This top cover closes the space over the electrics and pump of a helium compressor, 1,500 a year. With heights from the floor, x and y from the cabinet's middle and the front at −y, the tray's flanges hold M5 nuts, faces at x = ±244 mm, at height 511: y = −210, 6.5 and 223 on the left, only the first two on the right; the covers below are 495 wide, 546 deep and end at 493, their sides slanting in by 12° forward of y = −234; only the rear one rises further, to 529 between x = −225 and −98.5, inside the opening round the switches. It carries 34 kg and may bear on electrical boxes and a partition, tops at 632, but at the right front (x > −110, y < 20) only pump and pipes lie below, up to 622; warm air gets out, no finger gets in, and the mains switches in the boxes' rear wall (x = ±231, y = 260) stay in reach.

Most of the 34 kg can go straight into the boxes, so the cover mainly has to reach them. It is injection moulded in ABS V0, which puts itself out if a mains part burns, with a 3 mm wall. Ribs 10 mm high end at height 632, on the boxes and the partition; their 1.8 mm roots, 60% of the wall, keep sink marks small. Two of the seven run front to back under the grooves, where the wall is down to 1.8 mm. Sixty slots, 3 mm wide at the foot, start on the top and run 97 mm down the sides, so a crate on top cannot shut them. All sides lean by 1° or more to leave the mould, and the back is open for 133 mm of height round the switches. The slots' flanks lean by 0.6° each, as upright ones would drag in the mould for 97 mm; this widens the slots from 3 mm at the foot to 5 mm at the top and still keeps fingers out. At the right front the longest rib spans about 350 mm from partition to side wall, and 34 kg there is still to be tested. By the sum the rib alone fails: 334 N at midspan bends it with 29,000 N·mm, and with the 73 mm of top between the slots its section modulus is only some 90 mm³, so it would see over 300 MPa where ABS yields near 40, too much for the other ribs to make up. So a steel tube 20 × 10 × 1.5 mm, 344 mm long, lies flat between this rib and a twin 26 mm in front of it, and sees about 120 MPa. It rests on the partition, in notches through the two ribs it crosses, and two 3.5 × 9.5 mm tapping screws from below hold it to bosses under the top. The screw close to the side wall bears half the load, 167 N, which the twin ribs pass on to the wall 16 mm away: 2,700 N·mm on some 160 mm³, about 17 MPa. The tube's holes, 9.5 mm above for the bosses and 4 mm below for the screws, are 2 mm longer at the partition, since ABS grows more than steel.

The part in CadQuery (millimetres):

```python
"""Hood: x and y as in the cabinet, z = 0 on its rim, 495 above the floor."""

from math import cos, radians, sin, tan
import cadquery as cq

SIDES = (-1, 1)
MOULD_DRAFT = 0.6
ROOT_R = 0.8
WIDTH, DEPTH, HEIGHT = 495, 546, 645
HOOD_H, HOOD_WALL = 150, 3
HOOD_Z = HEIGHT - HOOD_H
HOOD_DRAFT = {"side": 1, "front": 6.5, "rear": 3.5}
HOOD_BROW_R, HOOD_EDGE_R, HOOD_REAR_R = 20, 9, 2
HOOD_WINDOW_W, HOOD_WINDOW_H = 453, 133
GROOVE_X, GROOVE_W, GROOVE_DEEP = 100.5, 6, 1.2
VENT_YS, VENT_COUNT, VENT_PITCH, VENT_W = (-160, 4.5, 169), 10, 9.65, 3  # width at the foot
VENT_X, VENT_DROP = 158, 97  # inner end on the top, length down the side
HOOD_RIBS, HOOD_RIB_H, HOOD_RIB_T = [(-180, 2 * VENT_X - 10), (-104, WIDTH), (-78, WIDTH), (87, WIDTH), (190, 2 * VENT_X - 10)], 10, 1.8  # y and length; they rest on the electrical boxes
TUBE_Y, TUBE_W = -91, 20  # a steel tube, 10 high, lies between the twin ribs from x = -110 to 234
BOSS_XS, BOSS_D, BOSS_H, BOSS_BORE = (-80, 226), 7, 8, 2.8  # they reach into the tube and take its 3.5 x 9.5 tapping screws
HOOD_SCREW_Z, HOOD_SCREW_YS = 511, (-210, 6.5, 223)
HOOD_SCREWS = [(-1, y) for y in HOOD_SCREW_YS] + [(1, y) for y in HOOD_SCREW_YS[:2]]  # side, y
LABEL_W, LABEL_H, LABEL_Z, FILM = 110, 117, 568, 0.25
COVER_HOLE = 7  # under the cup washers: room for the mouldings to shrink and grow
COVER_SEAM_Y = -228
LAP = 6
CHEEK, CHEEK_Y, CHEEK_R = 12, COVER_SEAM_Y - LAP, 30  # toward the front the sides slant inward: degrees, where, blend
BOX_REAR = 260


def row(middle, pitch, count):
    return [middle + (k - (count - 1) / 2) * pitch for k in range(count)]


def hood_edge(face, z, inset=0):
    """How far that face of the hood stands from the middle, z above its rim."""
    return (WIDTH if face == "side" else DEPTH) / 2 - inset - z * tan(radians(HOOD_DRAFT[face]))


def hood_body(inset):
    top = HOOD_H - inset
    body = (
        cq.Workplane("YZ", origin=(-WIDTH, 0, 0))
        .polyline([
            (-hood_edge("front", 0, inset), 0),
            (hood_edge("rear", 0, inset), 0),
            (hood_edge("rear", top, inset), top),
            (-hood_edge("front", top, inset), top),
        ])
        .close()
        .extrude(2 * WIDTH)
        .edges("|X").edges(">Z").edges("<Y")
        .fillet(HOOD_BROW_R - inset)
    )
    sides = (
        cq.Workplane("XZ", origin=(0, DEPTH, 0))
        .polyline([(s * hood_edge("side", z, inset), z) for s, z in ((-1, -1), (1, -1), (1, top + 1), (-1, top + 1))])
        .close()
        .extrude(2 * DEPTH)
    )
    body = body.intersect(sides)
    for s in SIDES:
        foot = cq.Vector(s * WIDTH / 2, CHEEK_Y, 0)
        crease = cq.Vector(-s * tan(radians(HOOD_DRAFT["side"])), tan(radians(HOOD_DRAFT["front"])), 1)
        inward = crease.cross(cq.Vector(sin(radians(CHEEK)), s * cos(radians(CHEEK)), 0))
        outside = (
            cq.Workplane(cq.Plane(origin=foot, xDir=crease, normal=inward))
            .workplane(offset=inset)
            .rect(4 * DEPTH, 4 * DEPTH)
            .extrude(-WIDTH)
        )
        middle = foot + crease * (top / 2)
        body = (
            body.cut(outside)
            .edges(cq.selectors.NearestToPointSelector(middle.toTuple()))
            .fillet(CHEEK_R - inset)
        )
    body = body.faces(">Z").edges("|Y").fillet(HOOD_EDGE_R - inset)
    return (
        body.faces(">Y").edges()
        .filter(lambda e: e.Center().z > 1)
        .fillet(ROOT_R if inset else HOOD_REAR_R)
    )


def hood_window():
    """The opening in the hood's rear through which the electrical boxes show."""
    foot = (HOOD_WINDOW_W + 1.5) / 2
    head = foot - HOOD_WINDOW_H * tan(radians(MOULD_DRAFT))
    return (
        cq.Workplane("XZ", origin=(0, BOX_REAR, 0))
        .polyline([(-foot, 0), (foot, 0), (head, HOOD_WINDOW_H), (-head, HOOD_WINDOW_H)])
        .close()
        .extrude(-20)
        .edges("|Y").edges(">Z")
        .fillet(5)
    )


def label_place():
    """The middle of the hood's front, in the hood's own frame."""
    rise, lean = LABEL_Z - HOOD_Z, radians(HOOD_DRAFT["front"])
    return cq.Plane(origin=(0, -hood_edge("front", rise), rise), xDir=(1, 0, 0), normal=(0, -cos(lean), sin(lean)))


def hood_rib(length):
    """It hangs from the origin, along x, drafted, with round roots."""
    root = HOOD_RIB_T / 2
    half = [(root - HOOD_RIB_H * tan(radians(MOULD_DRAFT)), -HOOD_RIB_H), (root, 0), (HOOD_WALL, 0), (HOOD_WALL, 1)]
    return (
        cq.Workplane("YZ", origin=(-length / 2, 0, 0))
        .polyline(half + [(-u, v) for u, v in half[::-1]])
        .close()
        .extrude(length)
        .edges(cq.selectors.BoxSelector((-1, -1, -0.1), (1, 1, 0.1)))
        .fillet(ROOT_R)
    )


def tube_boss():
    """It hangs from the origin, drafted, with a flared root."""
    r, bore, draw = BOSS_D / 2, BOSS_BORE / 2, BOSS_H * tan(radians(MOULD_DRAFT))
    return (
        cq.Workplane("XZ")
        .polyline([(bore, 1), (r + ROOT_R + 1, 1), (r, -ROOT_R), (r - draw, -BOSS_H), (bore + draw, -BOSS_H)])
        .close()
        .revolve(360, (0, 0), (0, 1))
    )


room = hood_body(HOOD_WALL)
for y, length in HOOD_RIBS:
    room = room.cut(hood_rib(length).translate((0, y, HOOD_H - HOOD_WALL)))
# the tube's way through the ribs it crosses, from one twin rib to the other
tube_way = cq.Workplane("XY", origin=(0, TUBE_Y, HOOD_H - HOOD_WALL)).box(WIDTH, TUBE_W + 5, 4 * HOOD_RIB_H)
for s in SIDES:
    rib = hood_rib(DEPTH).rotate((0, 0, 0), (0, 0, 1), 90)
    room = room.cut(rib.translate((s * GROOVE_X, 0, HOOD_H - HOOD_WALL)).cut(tube_way))
for x in BOSS_XS:
    room = room.cut(tube_boss().translate((x, TUBE_Y, HOOD_H - HOOD_WALL)))

hood = hood_body(0).cut(room)

# grooves up the front and over the top
radius = (GROOVE_W ** 2 / 4 + GROOVE_DEEP ** 2) / (2 * GROOVE_DEEP)
proud = radius - GROOVE_DEEP
lean = radians(HOOD_DRAFT["front"])
start_y, start_z = -hood_edge("front", -5, -proud), -5
brow_y, brow_z = -hood_edge("front", HOOD_H + proud, -proud), HOOD_H + proud
bend = (HOOD_BROW_R + proud) * tan((radians(90) - lean) / 2)  # from the corner to either end of its arc
for s in SIDES:
    line = (
        cq.Workplane("YZ", origin=(s * GROOVE_X, 0, 0))
        .moveTo(start_y, start_z)
        .lineTo(brow_y - bend * sin(lean), brow_z - bend * cos(lean))
        .tangentArcPoint((brow_y + bend, brow_z), relative=False)
        .lineTo(DEPTH / 2, brow_z)
        .wire()
    )
    groove = (
        cq.Workplane(cq.Plane(origin=(s * GROOVE_X, start_y, start_z), xDir=(1, 0, 0), normal=(0, sin(lean), cos(lean))))
        .circle(radius)
        .sweep(line)
    )
    hood = hood.cut(groove)

# vents, wider toward the top, so that the mould draws out of them
vent_top = VENT_DROP + 1
foot, head = VENT_W / 2, VENT_W / 2 + vent_top * tan(radians(MOULD_DRAFT))
for s in SIDES:
    vents = cq.Workplane("YZ", origin=(s * VENT_X, 0, HOOD_H - VENT_DROP))
    for middle in VENT_YS:
        for y in row(middle, VENT_PITCH, VENT_COUNT):
            vents = vents.polyline([(y - foot, 0), (y + foot, 0), (y + head, vent_top), (y - head, vent_top)]).close()
    hood = hood.cut(vents.extrude(s * (WIDTH / 2 - VENT_X)))
hood = hood.cut(hood_window())

# label recess
label = (
    cq.Workplane(label_place())
    .placeSketch(cq.Sketch().rect(LABEL_W + 1.5, LABEL_H + 1.5).vertices().fillet(1))
    .extrude(-FILM)
)
hood = hood.cut(label)

# screw holes
for s, y in HOOD_SCREWS:
    hole = (
        cq.Workplane("YZ", origin=(s * WIDTH / 2, y, HOOD_SCREW_Z - HOOD_Z))
        .circle(COVER_HOLE / 2)
        .extrude(-s * 2 * HOOD_WALL)
    )
    hood = hood.cut(hole)

result = hood
```
